- Seals a porcelain flange to the outside of a transformer's steel top plate, against oil within and rain without.
- Datum: the bushing's axis. Plate: painted, not machined, hole 71.2 mm.
- Flange: 92 mm across, with two ground lands, 76 to 80 and 86 to 92 mm in diameter. There is a shallow groove between them and an undercut inside the inner one.
- Neck below the flange: 69 mm, with 3% firing scatter. The seal is pushed up over it by hand and must centre itself.
- Clear circle on the plate: 105 mm.
- Clamping force about 6 kN, with the faces oiled.
- Oil up to 95 °C at 0.5 bar.
- 20,000 a year.

A painted, unmachined plate is not truly flat, so the seal has to follow it. Nitrile rubber, 70 Shore A, stands the hot oil, and a thick ring gives more travel: 4 mm squeezed by 30% follows 1.2 mm, where a 2 mm ring would follow 0.6.

The lands add up to about 1,290 mm², so 6 kN presses them at 4.6 MPa, far above the tank's 0.05. The rubber between and beside them swells into the groove and the undercut, which key it in place.

A bore of 70 slips over the 69 neck and centres the ring; on a neck fired large it stretches a little. The outside, 92.5, covers the 92 mm flange, so the flange's face never meets the steel. The price is that nothing stops the squeeze except the fitter's torque.

A flat ring needs only a steel-rule die.

CAD program (FreeCAD, mm):

```python
"""Flange gasket."""

import FreeCAD as App
import Part
from FreeCAD import Vector

FLANGE_GASKET = 92.5, 70, 4


def flat_ring(outside, bore, thickness):
    ring = Part.makeCylinder(outside / 2, thickness)
    return ring.cut(Part.makeCylinder(bore / 2, thickness))


result = flat_ring(*FLANGE_GASKET)
Part.show(result)
```
